The foam seat backs have two harness openings each, and raw foam edges there tear and look poor. We need a hard trim for them. This is the right-hand shape; turned over, it also fits the back face of the left opening. That makes 18 a machine, 2,160 a year.

Each face has a shallow recess, at least 0.5 larger all round than this outline: corners at (0, 0), (120, 0), (71, 106) and (-5, 114), rounded to 22. The hole through the foam follows the same outline, 12.5 or slightly less inside it. The two recess floors are 92 apart, and one trim goes in from each side.

The trims are glued. They see hands and sliding webbing, but no belt load. No foam should show inside the opening.

ABS, injection moulded: 2,160 a year of one shape pays for a simple tool, and the surface needs no finishing.

The piece is a flange with a sleeve. The flange is 2.5 thick, fills the given outline, and covers the foam's edge. The sleeve is 46 long, half of the 92 between recesses, so two trims meet in the middle and line the whole hole.

Sleeve and flange walls are both 2.5, to cool evenly. Inside and outside of the sleeve taper by 1 degree the same way, narrower at the tip. The wall stays constant, the piece leaves the mould without slides, and the tip enters the foam with about 1 to spare. The mould parts under the flange.

The flange's edge slopes by 15 degrees from upright, which alone is not enough for webbing and hands to slide over it. The flange's top corner and the mouth of the opening, where the webbing runs through, would both be sharp, so both are rounded to 1.5. They lie in the mould's upper half, so it still needs no slides.

The part in OpenSCAD (millimetres):

```openscad
/* Right bezel. The outline's corner (0, 0) is at (24, 532) here; the flange's underside is on z = 0, its visible face looks up, and the sleeve points down. */

$fn = 96;

BEZEL = [[24, 532], [144, 532], [95, 638], [19, 646]];  // outline of the right one
BEZEL_R = 22;
BEZEL_RIM = 15;
BEZEL_WALL = 2.5;
BEZEL_SEAT = [2, 94];
BEZEL_DEEP = (BEZEL_SEAT[1] - BEZEL_SEAT[0]) / 2;

FLANGE_DRAFT = 15;
SLEEVE_DRAFT = 1;
ROOT_R = 0.8;  // between sleeve and flange
EDGE_R = 1.5;  // top corner and mouth, for hands and webbing

// Corner radii of the opening and the sleeve at the sleeve's lower end
opening_r = BEZEL_R - BEZEL_RIM - 0.6;
sleeve_r = opening_r + BEZEL_WALL;

function arc(c, r, a0, a1, n = $fn / 8) =
    [for (i = [0:n]) let (a = a0 + (a1 - a0) * i / n) c + r * [cos(a), sin(a)]];

// Outward normal of the edge from a to b, on a counterclockwise outline
function normal(a, b) = [b.y - a.y, a.x - b.x] / norm(b - a);

// The outline with corners of radius r, all about the centres of its BEZEL_R corners
function rounded(corners, r) = [
    for (i = [0:len(corners) - 1])
        let (
            p = corners[i],
            n0 = normal(corners[(i + len(corners) - 1) % len(corners)], p),
            n1 = normal(p, corners[(i + 1) % len(corners)]),
            centre = p - BEZEL_R * (n0 + n1) / (1 + n0 * n1),
            a0 = atan2(n0.y, n0.x)
        )
        each arc(centre, r, a0, a0 + acos(n0 * n1), $fn / 2)
];

// Carries a closed profile of [corner radius, z] points round the outline
module frame(corners, profile) {
    rings = [for (p = profile) [for (q = rounded(corners, p[0])) [q.x, q.y, p[1]]]];
    m = len(rings[0]);
    n = len(profile);
    polyhedron(
        points = [for (ring = rings) each ring],
        faces = [
            for (j = [0:n - 1], k = [0:m - 1])
                let (
                    j1 = (j + 1) % n,
                    k1 = (k + 1) % m,
                    a = j * m + k,
                    b = j1 * m + k,
                    c = j1 * m + k1,
                    d = j * m + k1
                )
                each [[a, b, c], [a, c, d]]
        ],
        convexity = 6
    );
}

root_z = -ROOT_R;
edge_z = BEZEL_WALL - EDGE_R;

section = concat(
    // sleeve
    [[opening_r, -BEZEL_DEEP], [sleeve_r, -BEZEL_DEEP]],
    arc([sleeve_r + (root_z + BEZEL_DEEP) * tan(SLEEVE_DRAFT) + ROOT_R / cos(SLEEVE_DRAFT), root_z],
        ROOT_R, 180 - SLEEVE_DRAFT, 90),
    // flange
    [[BEZEL_R, 0]],
    arc([BEZEL_R - edge_z * tan(FLANGE_DRAFT) - EDGE_R / cos(FLANGE_DRAFT), edge_z],
        EDGE_R, FLANGE_DRAFT, 90),
    // mouth
    arc([opening_r + (edge_z + BEZEL_DEEP) * tan(SLEEVE_DRAFT) + EDGE_R / cos(SLEEVE_DRAFT), edge_z],
        EDGE_R, 90, 180 - SLEEVE_DRAFT)
);

frame(BEZEL, section);
```
